- Top of a small brushless motor's rotor: it joins the magnet ring, the shaft and the propeller.
- Datum: the motor's axis, z up from its mounting face.
- The shaft's neck is 2.02 mm thick with a 0.3 mm fillet at its foot. It stands on a collar at z 10.5.
- The steel ring has a 22.6 mm bore and is 24.5 mm across; its top is at z 12. Inside it stand fourteen magnets, 4 mm wide, with their tops at z 10.5, evenly spaced.
- The fixed winding reaches z 11.1, between 5.8 and 8.9 mm radius. Inside it, the fixed tube that holds the bearings ends at z 10.1.
- The propeller's hub sits at z 13.5, on two M2 screws 5 mm apart that reach in 2.5 mm.
- Thrust is 5 N, torque 0.061 N m, speed up to 58,800 rpm at 22.2 V. The winding needs cooling air.
- 6,000 a year.

At 58,800 rpm everything depends on running true. The spigot for the ring and the bore for the shaft are therefore turned in one chucking, from aluminium 7075, which is strong for its weight. Hollow, notches and windows are milled afterwards.

The spigot is 22.64 mm and presses into the ring with 0.04 mm of interference. Its lower edge is a comb with fourteen notches, 4.04 mm wide and 0.8 mm deep, which space the magnets without a jig. The 2 mm bore grips the shaft's neck. Torque goes from ring to bell to propeller, so this thin fit carries thrust and side loads, but not the drive torque.

The top is 1.4 mm thick and clears the winding by 1 mm. A 9 mm hub, 3 mm deep, gives the propeller screws enough thread. Four narrow windows and four wide ones let air through and save weight. In each wide one stands a Y-shaped spoke, sunk by 0.5 mm.

The part in FreeCAD (millimetres):

```python
"""Bell."""

import math
import FreeCAD as App
import Part
from FreeCAD import Vector

TUBE_TOP = 10.1
POLES = 14
MAGNET_W = 4
GLUE = 0.02
BELL_D = 24.5
RING_BORE = 22.6
RING_TOP = 12
SPIGOT_D, COMB_H, NOTCH_W = RING_BORE + 0.04, 0.8, MAGNET_W + 2 * GLUE  # the spigot ends in a comb, whose teeth space the magnets
BELL_TOP, BELL_UNDER, SPIGOT_BORE, BELL_HUB_D, BELL_EDGE = 13.5, 12.1, 21.4, 9, 0.6
WIDE_WINDOW = [(4.7, 1.7, 0.8), (10.2, 4.9, 0.8), (11, 0, 9)]
NARROW_WINDOW = [(5.2, 0, 0.8), (10.3, 2.5, 0.8), (10.7, 0, 6)]
Y_SIDE, Y_END, Y_SINK = [(4.7, 0.4, 0.55), (7.7, 0.4, 0.55), (9.6, 4.5, 0.55), (4.7, 1.7, 0.55)], [(8.3, 0, 0.55), (10.2, 3.7, 0.55), (10.9, 0, 9)], 0.5
COLLAR_T = 0.4
NECK_D = 2
NECK_R = 0.3
PROP_PITCH = 5


def both_flanks(half):
    """A closed outline from its half on +y."""
    return [*half, *((x, -y, r) for x, y, r in reversed(half) if y)]


def outline(corners, z):
    """A face at height z through the corners, each rounded by its radius."""
    spots = [Vector(x, y, z) for x, y, r in corners]
    bends = []
    for k, tip in enumerate(spots):
        radius = corners[k][2]
        into = (tip - spots[k - 1]).normalize()
        out = (spots[(k + 1) % len(spots)] - tip).normalize()
        turn = math.atan2(into.cross(out).z, into.dot(out))
        leg = radius * math.tan(abs(turn) / 2)
        crown = tip + (out - into).normalize() * (radius / math.cos(turn / 2) - radius)
        bends.append((tip - into * leg, crown, tip + out * leg, out))
    edges = []
    for (start, crown, end, out), following in zip(bends, bends[1:] + bends[:1]):
        edges.append(Part.Arc(start, crown, end).toShape())
        assert (following[0] - end).dot(out) > -1e-6, f"radii overlap at {end}"
        if (following[0] - end).Length > 1e-6:
            edges.append(Part.LineSegment(end, following[0]).toShape())
    return Part.Face(Part.Wire(edges))


def turned(profile):
    """A solid of revolution about z from (radius, z) corners."""
    points = [Vector(r, 0, z) for r, z in profile]
    face = Part.Face(Part.makePolygon(points + points[:1]))
    return face.revolve(Vector(0, 0, 0), Vector(0, 0, 1), 360)


def polar(shape, count, start=0):
    """Copies of a shape spaced evenly about z."""
    return [shape.rotated(Vector(0, 0, 0), Vector(0, 0, 1), start + k * 360 / count) for k in range(count)]


BELL_Z = TUBE_TOP + COLLAR_T
COMB_Z = BELL_Z - COMB_H
Y_OPENINGS = [Y_SIDE, [(x, -y, r) for x, y, r in Y_SIDE], both_flanks(Y_END)]

spigot, bore = SPIGOT_D / 2, NECK_D / 2
bell = turned([(bore, BELL_Z + NECK_R), (bore + NECK_R, BELL_Z), (BELL_HUB_D / 2, BELL_Z), (BELL_HUB_D / 2, BELL_UNDER), (SPIGOT_BORE / 2, BELL_UNDER), (SPIGOT_BORE / 2, COMB_Z),
               (spigot - 0.1, COMB_Z), (spigot, COMB_Z + 0.1), (spigot, RING_TOP), (BELL_D / 2, RING_TOP), (BELL_D / 2, BELL_TOP - BELL_EDGE), (BELL_D / 2 - BELL_EDGE, BELL_TOP), (bore, BELL_TOP)])

notch = Part.makeBox(NOTCH_W, NOTCH_W, COMB_H, Vector(spigot - NOTCH_W / 2, -NOTCH_W / 2, COMB_Z))
bell = bell.cut(polar(notch, POLES)).removeSplitter()

sink = outline(both_flanks(WIDE_WINDOW), BELL_TOP).extrude(Vector(0, 0, -Y_SINK))
bell = bell.cut(polar(sink, 4, 45)).removeSplitter()

through = Vector(0, 0, BELL_UNDER - BELL_TOP)
windows = polar(outline(both_flanks(NARROW_WINDOW), BELL_TOP).extrude(through), 4)
for opening in Y_OPENINGS:
    windows += polar(outline(opening, BELL_TOP).extrude(through), 4, 45)
bell = bell.cut(windows).removeSplitter()

holes = [Part.makeCylinder(2 / 2, BELL_TOP, Vector(0, y, 0)) for y in (PROP_PITCH / 2, -PROP_PITCH / 2)]
bell = bell.cut(holes).removeSplitter()

result = bell
Part.show(result)
```
